Rope pulleys beside a column turn on a shaft that a welded bracket holds out from it; two of these side plates, 80 a year in all, form the bracket's flanks. The datum is the column's outer face, at the height of the top of a 60 mm beam that lies on the column with its end flush. The shaft is 20 mm thick and lies 60 mm out and 10 mm up, in a 30 mm steel collar that fills the 52 mm between the two plates. A 6 mm steel back plate, 52 mm wide, lies on column and beam end between the two side plates, which are welded to its straight edges from the datum's height to 68 mm below. The ropes pull down, and in a patient's fall the worse loaded plate takes 7.9 kN at the shaft.

The plate is a short cantilever, so it is deepest at the column and narrows toward the shaft. Laser-cut 4 mm S355 welds easily to back and collar.

At the root, 10 mm out, the full 68 mm of height gives 7,900 × 50 / 3,083 = 128 MPa, against a yield of 355. The lower corner, where the plate ends on the back, sees a local peak well above that. It is the place to inspect after a fall test.

Round the shaft the outline stands 17 mm from the axis, which leaves 2 mm outside the 30 mm collar for the weld. The hole is 21 mm, 1 mm over the shaft, so the collar alone locates the shaft and the plates need no reaming. A mandrel through both holes lines them up for welding. The plate is symmetrical through its thickness, so one shape serves both flanks.

The part in CadQuery (millimetres):

```python
"""Outrigger cheek. x runs outward from the column's middle and y up from the floor: the brief's datum is at x = 30, y = 1860."""

import cadquery as cq

profile = 60
half = profile / 2
portal_top = 1860
sheave_pitch_d = 40
sheave_r = sheave_pitch_d / 2
rope_in = 70
top_u, top_z, top_shaft_d = rope_in + sheave_r, 1870, 20
outrigger_t = 4
outrigger_heel = 1792


def flat_plate(corners, t, openings=()):
    """A cut plate about z = 0, with holes (d, points); an (a, b, r) corner is a rounded one."""
    plate = cq.Workplane("XY").polyline([c[:2] for c in corners]).close()
    for d, points in openings:
        plate = plate.pushPoints(points).circle(d / 2)
    plate = plate.extrude(t / 2, both=True)
    for a, b, r in (c for c in corners if len(c) == 3):
        plate = plate.edges(cq.selectors.NearestToPointSelector((a, b, 0))).fillet(r)
    return plate


boss = 17
corners = [(half, portal_top), (half + 10, portal_top), (top_u - 10, top_z + boss, 10), (top_u + boss, top_z + boss, 16), (top_u + boss, top_z - 10, 10),
           (half + 12, outrigger_heel), (half, outrigger_heel)]

result = flat_plate(corners, outrigger_t, [(top_shaft_d + 1, [(top_u, top_z)])])
```
